Purpose: close the rear of a spray gun's body, guide the paint needle's collar and carry the knob that limits the needle's stroke.

Datum is the body's rear face on the needle's axis; rearward is positive, in mm. The body has an M14x1 thread from 0 to -6.8, then a 13 mm reamed bore to a floor at -29. A 16.5 mm spot face surrounds the mouth. On the floor lies a soft gasket, 12.8 x 9 x 1 mm, to be squeezed by about 0.08 mm. Air at up to 7 bar must pass round the part between two ducts that open into the 13 mm bore; it must not escape to the rear or to the needle.

The collar is 6.93 mm thick; its rear end moves from -17.5 to -10.6. The knob has an M9x1 thread whose tip stands at 1, goes in to -2.5 and out to 4.4. A hard pull puts 270 N rearward on the knob. We build 8,000 guns a year.

Air passes outside, the needle slides inside, and both ends must seal. I turn one long bushing from brass C360, which runs well against a steel collar, and nickel-plate it.

Its nose carries a 12.94 mm flange that pilots in the 13 mm bore and presses the gasket. The 16 mm head stays 0.3 mm off the spot face, because otherwise the head could land first and leave the gasket loose. Sealant on the M14x1 thread closes the rear.

Between thread and flange the outside drops to 9.5 mm. This leaves a ring of 62 mm² for the air and a wall of 1.25 mm round the 7 mm guide bore.

The M9x1 thread reaches from 9 to -4.2, past the knob's deepest position. With the knob out at 4.4 it still holds 4 mm of full thread. There 270 N would shear about 60 mm² (3.14 x 8 x 4 x 0.6): 4.5 MPa.

A 2 mm wide slot across the rear takes a driver.

The part in CadQuery (millimetres):

```python
"""Needle bushing."""

from math import radians, tan
import cadquery as cq

POINT, FLAT = 118, 180
CONE = tan(radians(90 - POINT / 2)) / 2  # depth of a drill's point per mm of diameter
SQUEEZE = 0.08  # what a screwed joint takes up in the plastic that seals it
BUSHING_FLOOR = -29
BUSHING_GASKET = (12.8, 9, 1)  # outside, bore, free thickness
BUSHING_SEAL, BUSHING_HEAD = BUSHING_FLOOR + BUSHING_GASKET[2] - SQUEEZE, 0.3  # the head stands clear, so that the nose bears on the gasket; its flange is the pilot
BUSHING = [(0, BUSHING_FLOOR + 0.3), (9, BUSHING_FLOOR + 0.3), (9, BUSHING_SEAL), (12.94, BUSHING_SEAL), (12.94, BUSHING_SEAL + 1.2), (9.5, BUSHING_SEAL + 1.2), (9.5, -5.8), (12.8, -5.8),
           (14, -5.2), (14, -1.5), (12.6, -1.5), (12.6, BUSHING_HEAD), (15.4, BUSHING_HEAD), (16, BUSHING_HEAD + 0.3), (16, 13), (0, 13)]
BUSHING_TAP = (9, 9, -4.2)
BUSHING_SLOT = (2, 1.2)
BUSHING_HOLES = [(10, 13, 9, FLAT), (8, 9, -5.8, POINT), (7, -5.8, BUSHING_FLOOR - 0.5, POINT)]


def turned(outline):
    """Revolves an outline of (diameter, z) about z."""
    return (
        cq.Workplane("XZ")
        .polyline([(d / 2, z) for d, z in outline])
        .close()
        .revolve(360, (0, 0), (0, 1))
    )


def drill(d, start, end, point):
    tip = end - d * CONE if point == POINT else end
    return turned([(0, start), (d, start), (d, end), (0, tip)])


bushing = turned(BUSHING).faces(">Z").edges().fillet(1)
for hole in BUSHING_HOLES:
    bushing = bushing.cut(drill(*hole))
bushing = bushing.cut(drill(*BUSHING_TAP, FLAT))

width, depth = BUSHING_SLOT
bushing = bushing.cut(cq.Workplane("XY", origin=(0, 0, BUSHING[-1][1])).box(width, 20, 2 * depth))

result = bushing
```
